- Carries three gas fittings, 0.85 kg together, upright over a robot's elbow, and clamps a cable conduit beside them.
- Datum: z = 0 is a machined pad on the forearm; x = 0 is the upright plane where the fittings sit.
- Pad: x -164 to -103, y -55 to 165. Four M6 threads at x -148 and -116, y 30 and 140.
- In front of the pad the casting rises to 4 mm below it.
- On plane x = 0, facing +x: regulator, M4 screws at z 158, y 88 and 132; valve block, M4 at y 104, z 24 and 100.
- Facing the other way: needle valve, M4 at y 28, z 90 and 134.
- Conduit clamp, facing up: two M6 at x -75, y -54 and -2.
- The forearm swings at up to 156°/s.
- Yearly need: 100.

The pad is level and the fittings stand upright, so one bent sheet does the job: a foot on the pad and a leg at x = 0. It is cut by laser from 5052-H32, which bends well, with an inside radius of 7 mm.

Load does not set the thickness. Even at twice their weight the fittings press with 17 N. The sheet is 6 mm so that the clamp's M6 screws have a full diameter of thread in it. All the fittings then screw straight into the sheet, without nuts.

The foot is 219 mm wide to reach both the pad's screws and the conduit clamp, but only 130 mm of width runs through the bend. The wide part starts 32 mm behind the leg's face, well clear of the bend. The lowest M4 thread lies 11 mm above the end of the bend, where the sheet is flat.

The foot's underside is flat at z = 0, so it passes 4 mm over the casting.

The model, in build123d:

```python
"""Valve bracket."""

import math
from collections import namedtuple
from build123d import *

LEAD = 0.5  # lead-in chamfer
RAMP, RAMP_L = 1.8, 2.5  # 20 degree lead-in of a bore that an O-ring enters: on its diameter, and its length
PITCH = {3: 0.5, 4: 0.7, 5: 0.8, 6: 1, 8: 1.25, 10: 1.5, 12: 1.75, 16: 2}
CLEAR = {3: 3.4, 4: 4.5, 5: 5.5, 6: 6.6, 8: 9, 10: 11, 12: 13.5, 16: 17.5}
TAP_DRILL = {3: 2.5, 4: 3.3, 5: 4.2, 6: 5, 8: 6.8, 10: 8.5, 12: 10.2, 16: 14}
WAYS = {"+X": (1, 0, 0), "-X": (-1, 0, 0), "+Y": (0, 1, 0), "-Y": (0, -1, 0), "+Z": (0, 0, 1), "-Z": (0, 0, -1)}


def spot(way, x=0, y=0, z=0, across=None):
    """A work plane at a point, looking out along way."""
    return Plane((x, y, z), WAYS[across or ("+Y" if "X" in way else "+X")], WAYS[way])


def beside(on, u, v, w=0):
    return Plane(on.from_local_coords((u, v, w)), on.x_dir, on.z_dir)


def polar(r, angle):
    return r * math.cos(math.radians(angle)), r * math.sin(math.radians(angle))


def grid(on, w, h=0):
    """The corners of a rectangle, or the ends of a line."""
    corners = [(-w / 2, -h / 2), (w / 2, -h / 2), (w / 2, h / 2), (-w / 2, h / 2)]
    return [beside(on, *c) for c in dict.fromkeys(corners)]


def lifted(spots, w):
    return [s.offset(w) for s in spots]


def seen(frame, spots):
    """Places of a sub-assembly in the frame that carries it."""
    return [Plane(frame * s.location) for s in spots]


def outline(points, r=0, on=Plane.XY):
    """A polygon with its corners rounded."""
    face = Face(Wire.make_polygon([(*p, 0) for p in points]))
    return on * (face.fillet_2d(r, face.vertices()) if r else face)


def rect(u0, u1, v0, v1):
    return [(u0, v0), (u1, v0), (u1, v1), (u0, v1)]


def hull(circles, on=Plane.XY):
    """The band round circles (u, v, r) that are listed anticlockwise; one of negative radius presses on it from outside."""
    if len(circles) == 1:
        return beside(on, *circles[0][:2]) * Face(Wire.make_circle(circles[0][2]))
    pairs = list(zip(circles, circles[1:] + circles[:1]))
    normals = [math.atan2(b[1] - a[1], b[0] - a[0]) - math.acos((a[2] - b[2]) / math.dist(a[:2], b[:2])) for a, b in pairs]
    at = lambda c, t: (c[0] + c[2] * math.cos(t), c[1] + c[2] * math.sin(t))
    edges = []
    for (a, b), t, following in zip(pairs, normals, normals[1:] + normals[:1]):
        middle = t + (following - t) % math.tau / 2 - math.pi * (b[2] < 0)
        edges += [Edge.make_line(at(a, t), at(b, t)), Edge.make_three_point_arc(at(b, t), at(b, middle), at(b, following))]
    return on * Face(Wire(edges))


def block(x0, x1, y0, y1, z0, z1):
    return Solid.make_box(x1 - x0, y1 - y0, z1 - z0, Plane((x0, y0, z0)))


def rod(d, w0, w1, on=Plane.XY):
    return Solid.make_cylinder(d / 2, w1 - w0, on.offset(w0))


def prism(face, way):
    return Solid.extrude(face, way)


def half_section(points):
    """The section of a round piece, from points (diameter, z) or (diameter, z, fillet radius)."""
    face = Face(Wire.make_polygon([(d / 2, 0, z) for d, z, *_ in dict.fromkeys(points)]))
    for d, z, r in (p for p in points if len(p) == 3):
        face = face.fillet_2d(r, [face.vertices().sort_by_distance((d / 2, 0, z))[0]])
    return face


def barrel(points, on=Plane.XY):
    """A solid of revolution about on's normal through (diameter, height); its ends are closed."""
    return on * Solid.revolve(half_section([(0, points[0][1]), *points, (0, points[-1][1])]), 360, Axis.Z)


def hexagon(flats, on=Plane.XY):
    return outline([polar(flats / math.sqrt(3), 60 * k) for k in range(6)], 0, on)


Cut = namedtuple("Cut", "kind name spots d depth above hollow pitch", defaults=(0, 0, 0))


def holes(name, spots, d, depth, above=0):
    return Cut("hole", name, spots, d, depth, above)


def taps(name, spots, d, depth, through=False, pitch=0, above=0):
    return Cut("through tap" if through else "tap", name, spots, d, depth, above, 0, pitch or PITCH[d])


def tap_drill(cut):
    return TAP_DRILL[cut.d] if PITCH.get(cut.d) == cut.pitch else cut.d - cut.pitch


def anticlockwise(points):
    area = sum(a[0] * b[1] - a[1] * b[0] for a, b in zip(points, points[1:] + points[:1]))
    return points[::-1] if area < -1e-6 else points


def corners_of(cut):
    """A pocket's corners in its own plane."""
    return anticlockwise([tuple(cut.spots[0].to_local_coords(s.origin))[:2] for s in cut.spots])


def cutters(cut):
    """What a feature takes away."""
    on, d, depth, above = cut.spots[0], cut.d, cut.depth, cut.above
    if cut.kind == "pocket":
        return [prism(hull([(*c, d / 2) for c in corners_of(cut)], on.offset(-depth)), on.z_dir * (depth + above))]
    if cut.kind == "keyway":
        return [on * block(0, cut.hollow, -d / 2, d / 2, -depth, 0)]
    if cut.kind == "socket":
        return [prism(hexagon(d, on), on.z_dir * -depth)]
    if cut.kind == "flats":
        return [rod(cut.hollow, -depth, 0, on) - prism(hexagon(d, on), on.z_dir * -depth)]
    if cut.kind in ("seat", "lead-in"):
        shape = [(d, -depth), (d, -LEAD), (d + 2 * LEAD, 0), (d + 2 * LEAD, above)]
    elif cut.kind == "ring seat":
        shape = [(d, -depth), (d, -RAMP_L), (d + RAMP, 0), (d + RAMP, above)]
    elif cut.kind == "notch":
        shape = [(0, -depth - 0.3 * d), (d, -depth), (d, (d - cut.hollow) / 2), (cut.hollow, 0), (cut.hollow, above)]
    elif cut.kind == "ream":
        shape = [(0, -depth - 0.3 * d), (d, -depth), (d, above)]
    elif cut.kind == "tap":
        core, end = tap_drill(cut), -depth - 2 * cut.pitch
        shape = [(0, end - 0.3 * core), (core, end), (core, -depth), (d, -depth), (d, above)]
    else:
        shape = [(d, -depth), (d, above)]
    return [barrel(shape, s) for s in cut.spots]


def machine(cuts):
    """Cuts the features from the piece that is being built."""
    drilled = [c for c in cuts if c.kind in ("hole", "ream", "tap", "through tap", "notch")]
    for batch in ([c for c in cuts if c not in drilled and c.kind != "edge"], drilled):
        if batch:
            add([tool for cut in batch for tool in cutters(cut)], mode=Mode.SUBTRACT)
    for cut in (c for c in cuts if c.kind == "edge"):
        chamfer(faces().sort_by(cut.spots[0].location.z_axis)[-1].outer_wire().edges(), cut.depth)


Clamp = namedtuple("Clamp", "bore high span wide foot")
CLAMP = Clamp(31, 20, 52, 24, 6)
SIDE = spot("+X")  # the leg's plane, x = 0: u is y, v is z
FORE_TOP = 192
TOP_SCREWS = grid(spot("+Z", 85, 102, FORE_TOP), 110, 32)
BRACKET_T, BRACKET_R = 6, 7
BEND = BRACKET_T + BRACKET_R
Angle = namedtuple("Angle", "t r foot leg holes cuts")  # foot (x, y) and leg (z, y): outlines that start and end at the bend
VALVE_BRACKET = Pos(0, -30, FORE_TOP) * Rot(0, 0, -90)
TOP_CLAMP = spot("+Z", -75, -28, BRACKET_T, across="+Y")
REGULATOR_AT, VALVES_AT = spot("+X", 0, 110, 158), spot("+X", 0, 104, 62)
KNOB_AT = spot("-X", -BRACKET_T, 28, 112)
VALVE_SCREWS = grid(REGULATOR_AT, 44) + grid(VALVES_AT, 0, 76) + grid(KNOB_AT, 0, 44)
VALVE_SHEET = Angle(BRACKET_T, BRACKET_R, [(-BEND, 140), (-32, 140), (-32, 155), (-160, 155), (-160, -64), (-32, -64), (-32, 10), (-BEND, 10)],
                    [(BEND, 10), (258, 10), (258, 72), (176, 92), (176, 140), (BEND, 140)],
                    [holes("screws", lifted(seen(VALVE_BRACKET.inverse(), TOP_SCREWS), BRACKET_T), CLEAR[6], BRACKET_T)],
                    [taps("clamp", grid(TOP_CLAMP, CLAMP.span), 6, BRACKET_T, through=True),
                     taps("fittings", VALVE_SCREWS, 4, BRACKET_T, through=True)])
a = VALVE_SHEET

y0, y1, out = a.leg[0][1], a.leg[-1][1], a.r + a.t
with BuildPart() as bracket:
    extrude(outline(a.foot), amount=a.t, dir=(0, 0, 1))
    extrude(outline([(y, z) for z, y in a.leg], 0, SIDE), amount=a.t, dir=(-1, 0, 0))
    bend = outline(rect(y0, y1, 0, a.t), 0, SIDE.offset(-out))
    revolve(bend, Axis((-out, 0, out), (0, -1, 0)), 90)
    machine([*a.holes, *a.cuts])

result = bracket.part
```
